Design the far side bar of a child's prosthetic hand. It ties the knuckle block and its axle to the frame. Datum: the knuckle axis at the bar's inner face; x runs rearward, z up.

- The axle is M3. It ends here in a locking nut, 5.5 mm across flats, which no spanner should have to hold.
- The block has a tenon 5 mm wide, centred at x = 6.5, from z = −5.5 to 4.5, and standing out 2 mm. The bar must keep it from turning.
- A hinge arm 4 mm thick lies against the inner face from x = 10.5. M3 studs come through it at x = 20, 36.4 and 44.6, and a screw at x = 52.8, all at z = 0. The studs reach 8.5 mm past the inner face; each takes a washer and nut, 2.9 mm together.
- Load: up to 64 N up and back at the block, when the outermost finger's cord takes the whole pull, or 16 N forward.
- Outdoor play, 0 to 40 °C.
- Yearly need: 40.

A plain flat bar does the job: 62.5 mm long, 13 mm high and 5 mm thick, which leaves full thread for the nuts on the studs. It is printed flat in PLA, so the layers lie in the plane of bending. If the cord's 64 N acted right at the axle, the first stud hole would see 64 × 20 = 1,280 N·mm. Taken as solid, its section modulus is 138 mm³, so the stress is about 9 MPa.

The tenon's recess is 5.15 mm wide and 2.3 mm deep. Its play of 0.15 mm keeps the block from rocking much. It is open at the lower edge.

On the outer face a hexagonal pocket 2.5 mm deep holds the axle's nut, so one screwdriver tightens the axle. Pocket and recess don't overlap, and 2.5 mm of plastic stays under the nut. Only the axle hole is drilled to size after printing. The stud holes are 3.4 mm, which forgives small errors in stud position.

The part in FreeCAD (millimetres):

```python
"""Side bar. The origin is on the knuckle axis at the outer face; the inner face, the brief's datum, is at y = -5."""

import math

import FreeCAD as App
import Part
from FreeCAD import Vector

PIVOT_HOLE = 3.2
BOLT_HOLE = 3.4
NUT_POCKET = 5.8  # across flats
LEAD_IN = 0.4
FINGER_DEPTH = 11
NOSE = FINGER_DEPTH / 2  # from the knuckle axis forward to the bar's end and down to the tenon's foot
BAR_THICK = 5
BAR_HEIGHT = 13
CORNER = 1.5
AXLE_NUT_SINK = 2.5
TENON_X, TENON_WIDTH, TENON_HEIGHT, TENON_LENGTH, TENON_PLAY = 6.5, 5, 10, 2, 0.15  # keys each end of the block to its side bar
FIRST_HOLE, HOLE_PITCH = 20, 8.2
ARM_HOLES = [FIRST_HOLE + k * HOLE_PITCH for k in range(6)]
FAR_SCREWS = [ARM_HOLES[k] for k in (0, 2, 3)]
FAR_BAR_SCREW, FAR_BAR_END = ARM_HOLES[4], 57
TO_NEAR = Vector(0, -1, 0)


def hexagon(apothem, depth):
    """A hexagonal prism along y, from depth to -depth, with a corner on +x."""
    radius = apothem / math.cos(math.pi / 6)
    angles = [math.radians(60 * k) for k in range(6)]
    points = [Vector(radius * math.cos(a), depth, radius * math.sin(a)) for a in angles]
    return Part.Face(Part.makePolygon(points + points[:1])).extrude(TO_NEAR * (2 * depth))


def nut_pocket(depth):
    """A hexagon sunk into the outer face, with a lead-in."""
    pocket = hexagon(NUT_POCKET / 2, depth)
    lead_in = hexagon(NUT_POCKET / 2 + 0.3, LEAD_IN)
    inner_edges = [e for e in lead_in.Edges if e.CenterOfMass.y < -LEAD_IN / 2]
    lead_in = lead_in.makeChamfer(LEAD_IN, inner_edges)
    return pocket.fuse(lead_in)


def mortise():
    """For a tenon of the block, open to the bar's lower edge. It is drawn about y = 0 and moved to the inner face below"""
    width = TENON_WIDTH + TENON_PLAY
    depth = TENON_LENGTH + 2 * TENON_PLAY
    top = TENON_HEIGHT - NOSE + 2 * TENON_PLAY
    return Part.makeBox(width, 2 * depth, BAR_HEIGHT, Vector(TENON_X - width / 2, -depth, top - BAR_HEIGHT))


def bar_blank(front, rear, height, thick):
    """A flat bar along x, from its outer face at y = 0 inward to -thick, with its corners rounded."""
    bar = Part.makeBox(rear - front, thick, height, Vector(front, -thick, -height / 2))
    bar = bar.makeFillet(CORNER, [e for e in bar.Edges if e.BoundBox.YLength > thick / 2])
    return bar.makeChamfer(LEAD_IN, [e for e in bar.Edges if e.BoundBox.YLength < thick / 2])


blank, pocket, key = bar_blank(-NOSE, FAR_BAR_END, BAR_HEIGHT, BAR_THICK), nut_pocket(AXLE_NUT_SINK), mortise()
bar = blank.cut(key.translated(Vector(0, -BAR_THICK, 0)))

pivot = Part.makeCylinder(PIVOT_HOLE / 2, BAR_THICK, Vector(0, 0, 0), TO_NEAR)
countersink = Part.makeCone(PIVOT_HOLE / 2 + LEAD_IN, PIVOT_HOLE / 2, LEAD_IN, Vector(0, -BAR_THICK, 0), Vector(0, 1, 0))
bar = bar.cut(pivot).cut(countersink)
bar = bar.cut(pocket)

for x in (*FAR_SCREWS, FAR_BAR_SCREW):
    bar = bar.cut(Part.makeCylinder(BOLT_HOLE / 2, BAR_THICK, Vector(x, 0, 0), TO_NEAR))

result = bar
Part.show(result)
```
